Behind a prosthetic thigh socket, a lace must draw a foam pad inward so that the wearer can take up a shrinking stump; this part carries the pad and passes on the lace's pull of about 120 N. With angles from the front toward the wearer's left and heights from the socket's datum, a 3 mm flexible strap hinges it on two 6 mm rivets near 113 degrees, at heights 170 and 226, two 4 mm lace eyelets sit at 212 degrees, at 263 and 277, and the 50 x 96 x 14 mm pad is centred at 155 degrees and 198. The socket's rigid wall reaches 5.3 mm off the soft inner socket, which the pad just touches when slack, through a window 62 mm wide and 106 high in that wall, and the part must swing 2.5 degrees inward from there, in sweat and rain, on 4,000 legs a year.

The lace pulls this part round the socket like a belt, so a thin curved shell is enough: 120 N over an ear 3 mm thick and some 40 mm high is 1 MPa of pull. Only the pad bears on the socket, though, so the ear bends too: near 188 degrees it is 62 mm high and the lace's line, carried back, passes some 16 mm outside it, which makes 120 x 16 / (62 x 3² / 6) = 21 MPa. Moist glass-filled nylon breaks near 100 MPa. Glass-filled nylon keeps it stiff between hinge and ear, and at 4,000 a year a mould pays.

The inside follows the socket at a varying distance. It stands about 4 mm off the rigid wall at its two ends, and almost 9 mm at the back, which leaves room to swing inward. At the pad it is 5.3 + 8.1 = 13.4 mm off the inner socket, so the 14 mm foam touches without the lace.

The rivets get flat round seats, 12.6 mm across, since washers cannot sit on a curved face. The upper and lower edges flare by up to 12 degrees to leave the mould. Rivet and eyelet holes lie aslant to the mould's pull, so they are drilled in a jig.

CAD program (CadQuery, mm):

```python
"""Rear panel, in its own axes: the origin on the socket's axis at height 198, z outward at 165.75 degrees, y up."""

import math
import cadquery as cq


def sin(degrees):
    return math.sin(math.radians(degrees))


def cos(degrees):
    return math.cos(math.radians(degrees))


def tan(degrees):
    return math.tan(math.radians(degrees))


LIMB = [
    (17, 10, 10, 10, 10, 10, 10, 10, 10),
    (20, 24, 24, 24, 24, 24, 25, 25, 24),
    (26, 36, 36, 36, 36, 36, 39, 38, 37),
    (35, 44, 44, 43, 43, 42, 47, 47, 45),
    (44, 48, 49, 47, 46, 45, 52, 53, 50),
    (58, 51, 52, 50, 50, 50, 59, 58, 53),
    (86, 54, 54, 54, 55, 58, 68, 63, 56),
    (117, 57, 58, 57, 59, 65, 72, 66, 59),
    (148, 60, 61, 60, 62, 69, 75, 69, 61),
    (180, 62, 64, 63, 65, 72, 77, 71, 63),
    (210, 65, 67, 66, 67, 74, 78, 72, 64),
    (241, 67, 69, 68, 69, 75, 79, 73, 65),
    (270, 69, 70, 70, 70, 77, 81, 74, 66),
    (282, 70, 71, 71, 71, 80, 86, 77, 67),
    (294, 71, 72, 72, 72, 87, 98, 82, 68),
    (312, 73, 73, 73, 73, 93, 111, 88, 70),
    (336, 75, 75, 74, 74, 97, 116, 92, 73),
    (360, 79, 81, 77, 76, 100, 119, 95, 76),
    (428, 83, 85, 81, 80, 104, 123, 99, 80),
]
FRAME_WALL = 5
NEST_GAP = 0.3
FRAME_OUT = NEST_GAP + FRAME_WALL
LACE_LEVELS = (263, 277)
EYELET_AT = 212
EYELET_D = 4
PANEL = [(228, 246), (228, 266), (228, 284), (222, 291), (205, 289), (185, 283), (165, 276), (145, 268), (121, 258), (107, 249), (103.5, 230), (103.5, 198),
         (103.5, 166), (107, 147), (125, 138), (150, 135), (174, 139), (184, 152), (186, 175), (186, 200), (188, 222), (196, 235), (208, 238), (222, 238)]
PANEL_WALL, PANEL_GAP = 3, [(90, 2.6), (112, 5), (135, 8), (155, 8.1), (175, 8.8), (200, 6.4), (225, 3.9), (400, 2.6), (450, 2.6)]  # angle, and the gap when slack
HINGE_AT = 90
HINGE_R = 110
HINGE_SQUEEZED = 2.8
PANEL_BEVEL = 12
RIVET_ROWS = (170, 226)
RIVET_TURN = 7.5
RIVET_HOLE = 6.3
PANEL_BOSS = (12.6, 4.2)
PAD_Z = 198


def blend(rows, at):
    """The row at a station between the given ones, on curves that never overshoot them."""
    rates = [[(v - u) / (b[0] - a[0]) for u, v in zip(a, b)] for a, b in zip(rows, rows[1:])]
    k = min(max(sum(row[0] <= at for row in rows) - 1, 0), len(rows) - 2)
    start, end = ([2 * p * q / (p + q) if p * q > 0 else 0 for p, q in zip(rates[max(i - 1, 0)], rates[min(i, len(rates) - 1)])] for i in (k, k + 1))
    h = rows[k + 1][0] - rows[k][0]
    t = (at - rows[k][0]) / h
    return [(1 + 2 * t) * (1 - t) ** 2 * a + t * (1 - t) ** 2 * h * p + t * t * (3 - 2 * t) * b + t * t * (t - 1) * h * q
            for a, b, p, q in zip(rows[k], rows[k + 1], start, end)][1:]


def loop(points):
    """A closed, smooth line through the points."""
    return cq.Wire.assembleEdges([cq.Edge.makeSpline(points, periodic=True, parameters=list(range(len(points) + 1)))])


def hull(rings):
    """A smooth solid through rings of points."""
    return cq.Solid.makeLoft([loop(ring) for ring in rings])


def closed(skin):
    """The solid inside faces that meet edge to edge."""
    return cq.Solid.makeSolid(cq.Shell.makeShell(skin))


def polar(radius, angle, z):
    return cq.Vector(radius * cos(angle), radius * sin(angle), z)


def limb_radius(angle, z):
    radii = blend(LIMB, z)
    k, f = divmod(angle % 360 / 45, 1)
    a, b, c, d = (radii[(int(k) + i) % 8] for i in (-1, 0, 1, 2))
    return b + f * (c - a) / 2 + f * f * (a - 2.5 * b + 2 * c - d / 2) + f ** 3 * (1.5 * (b - c) + (d - a) / 2)


def on_limb(angle, z, out=0.0):
    """A point that stands so far off the inner socket's outside."""
    def at(a, h):
        return polar(limb_radius(a, h), a, h)
    normal = (at(angle + 3, z) - at(angle - 3, z)).cross(at(angle, z + 2) - at(angle, max(z - 2, LIMB[0][0])))
    return at(angle, z) + normal.normalized() * out


def sleeve(rings):
    """A solid through rings round the limb, with level ends."""
    first, last = ([cq.Vector(p.x, p.y, ring[0].z) for p in ring] for ring in (rings[0], rings[-1]))
    return hull([first, *rings[1:-1], last])


def facing(angle, radius, z=0.0):
    """The upright plane that looks outward at that angle; its y is the socket's z."""
    return cq.Plane(polar(radius, angle, z), polar(1, angle + 90, 0), polar(1, angle, 0))


def touching(angle, z, out=0.0):
    """The plane that touches the limb at a place; its x runs round the limb."""
    across = on_limb(angle + 8, z) - on_limb(angle - 8, z)
    return cq.Plane(on_limb(angle, z, out), across, across.cross(on_limb(angle, z + 2) - on_limb(angle, z - 2)))


AROUND = [90 + 22.5 * k for k in range(16)]
PANEL_FACES = cq.Location(facing((min(PANEL)[0] + max(PANEL)[0]) / 2, 0, PAD_Z))  # the panel's own axes
HINGE_FOOT, HINGE_TOP = (on_limb(HINGE_AT, z, FRAME_OUT + 0.1) for z in RIVET_ROWS)
HINGE_PITCH = (HINGE_TOP - HINGE_FOOT).Length
HINGE_OUT = touching(HINGE_AT, PAD_Z).xDir.cross(HINGE_TOP - HINGE_FOOT).normalized()
HINGE = (cq.Location(cq.Plane(HINGE_FOOT - HINGE_OUT * HINGE_R, HINGE_OUT, HINGE_TOP - HINGE_FOOT))
         * cq.Location((0, 0, 0), (0, 0, 1), RIVET_TURN))  # the strap curves about its z
EYELETS = [touching(EYELET_AT, z, FRAME_OUT + blend(PANEL_GAP, EYELET_AT)[0] + PANEL_WALL / 2) for z in LACE_LEVELS]


def rivet_row(side):
    """Where two rivets pass the strap's inner face, in the strap's own axes."""
    return [cq.Location(facing(side * RIVET_TURN, HINGE_R, height)) for height in (0, HINGE_PITCH)]


PANEL_RIVETS = [HINGE * place for place in rivet_row(1)]
PANEL_STACK = HINGE_SQUEEZED + PANEL_BOSS[1]


def wedge(outline):
    """All that lies within an outline of (angle, height), seen from the limb's axis; it widens outward, for the mould."""
    angle = (min(outline)[0] + max(outline)[0]) / 2
    near = [polar(75, a, z) for a, z in outline]
    run = [0.0]
    for p, q in zip(near, near[1:] + near[:1]):
        run.append(run[-1] + (q - p).Length)
    slopes = [tan(PANEL_BEVEL) * cq.Vector(a - b, h - k, 0).normalized().x for (a, h), (b, k) in zip(outline[-1:] + outline, outline[1:] + outline[:1])]
    ends = [[facing(angle, far).toWorldCoords((far * tan(a - angle), z + slope * (far / cos(a - angle) - 85), 0)) for (a, z), slope in zip(outline, slopes)]
            for far in (28, 115)]
    rims = [cq.Edge.makeSpline(end, periodic=True, parameters=run) for end in ends]
    return closed([cq.Face.makeRuledSurface(*rims), *(cq.Face.makeFromWires(cq.Wire.assembleEdges([rim])) for rim in rims)])


def panel_form(out):
    """A body round the socket whose skin lies so far off the panel's inside."""
    return sleeve([[on_limb(a, z, FRAME_OUT + blend(PANEL_GAP, a)[0] + out) for a in AROUND] for z in range(102, 325, 6)])


def panel_bosses():
    """Flat seats for strap and washers, with flanks low enough to leave the mould."""
    d, high = PANEL_BOSS
    seat = (
        cq.Workplane("XZ")
        .polyline([(0, 0), (d / 2, 0), (d / 2 + high / 2 * tan(63), high / 2), (d / 2, high), (0, high)])
        .close()
        .revolve(360, (0, 0, 0), (0, 1, 0))
    )
    return [seat.val().moved(place * cq.Location((0, 0, HINGE_SQUEEZED))) for place in PANEL_RIVETS]


# Hinged at its outer edge: the lace draws its ear round the socket like a belt, and its firm pad, 50 x 96, goes 3 mm into the inner socket
panel = (
    cq.Workplane(obj=wedge(PANEL))
    .intersect(cq.Workplane(obj=panel_form(PANEL_WALL)))
    .cut(cq.Workplane(obj=panel_form(0)))
)
for seat in panel_bosses():
    panel = panel.union(cq.Workplane(obj=seat))
for plane in EYELETS:
    panel = panel.cut(cq.Workplane(plane).circle(EYELET_D / 2).extrude(PANEL_WALL, both=True))
for place in PANEL_RIVETS:
    panel = panel.cut(cq.Workplane(cq.Plane(place)).circle(RIVET_HOLE / 2).extrude(PANEL_STACK + 1))

result = cq.Workplane(obj=panel.val().moved(PANEL_FACES.inverse))
```
